Design the fixed axle of a belt-driven idler wheel. A bolt clamps it end to end against a flat arm, while the wheel turns round it on two ball bearings.

1. Bolt: 12.7 mm shank, head 19 mm across flats, 16 kN of clamping force. None of it may reach the bearings.
2. Bearings: bores 24.990 to 25.000 mm, outer faces nominally 22.5 mm either side of the wheel's mid-plane. Pushed together, the pair measures 44.5 to 45.05 mm overall. The inner rings stand still, and go on by hand.
3. Hold both bearings endways against 100 N either way, with 0.2 mm of play at most, and so that they can be taken off again.
4. The wheel's sides lie 25.4 mm from the mid-plane and must clear the arm by 3 mm, whichever end faces it. Overall length: 70 mm at most.
5. Bending at the arm: 31 N m.
6. Surroundings: oil, damp and grinding dust.
7. Quantity: 3,000 a year.

Because the clamping force must bypass the bearings, one tube runs through both and takes it end to end. It is turned from free-cutting steel bar, reamed to 12.8 mm for the bolt, ground centreless and blackened against rust.

The outside is 24.985 mm, within 0.005, which leaves 0 to 0.020 mm in the bearings. Two grooves, 23.9 mm across and 1.3 mm wide, take standard 1.2 mm circlips. Their outer flanks are 48.65 mm apart, which leaves room for a shim of 1.1 to 1.8 mm to take up the spread in bearing width.

Stress is 50 MPa at the grooves and about 130 MPa under the bolt head. The end faces stay closed up to about 64 N m, twice the bending load.

The length is 60 mm. A 1.2 mm shim at one end shifts the tube by 0.6 mm, so the wheel clears the arm by 4.0 or 5.2 mm. All end edges have 0.8 mm chamfers, which lead in the bolt and the bearings.

The part in CadQuery (millimetres):

```python
"""Sleeve."""

import cadquery as cq

BEARING_BORE = 25
CLIP_T = 1.2
GROOVE_D, GROOVE_W = 23.9, 1.3
SHIM_T = 1.2
END_PLAY = 0.05  # the shim leaves 0.02 to 0.12 at the hub, the bearings' own play included
BOSS_L = 45
SLEEVE_D = BEARING_BORE - 0.015
SLEEVE_BORE = 12.8  # clears the 12.7 shank of a 1/2-13 UNC bolt
SLEEVE_L, SLEEVE_CHAMFER = 60, 0.8
GROOVE_SPAN = BOSS_L + SHIM_T + 2 * CLIP_T + END_PLAY
GROOVE_Z = (GROOVE_SPAN - GROOVE_W) / 2

sleeve = (
    cq.Workplane("XY")
    .cylinder(SLEEVE_L, SLEEVE_D / 2)
    .faces(">Z")
    .workplane()
    .hole(SLEEVE_BORE)
    .faces("<Z or >Z")
    .edges()
    .chamfer(SLEEVE_CHAMFER)
)

# A circlip groove outside each bearing
grooves = (
    cq.Workplane("XZ")
    .pushPoints([(SLEEVE_D / 2, GROOVE_Z), (SLEEVE_D / 2, -GROOVE_Z)])
    .rect(SLEEVE_D - GROOVE_D, GROOVE_W)
    .revolve(360, (0, 0, 0), (0, 1, 0))
)

result = sleeve.cut(grooves)
```
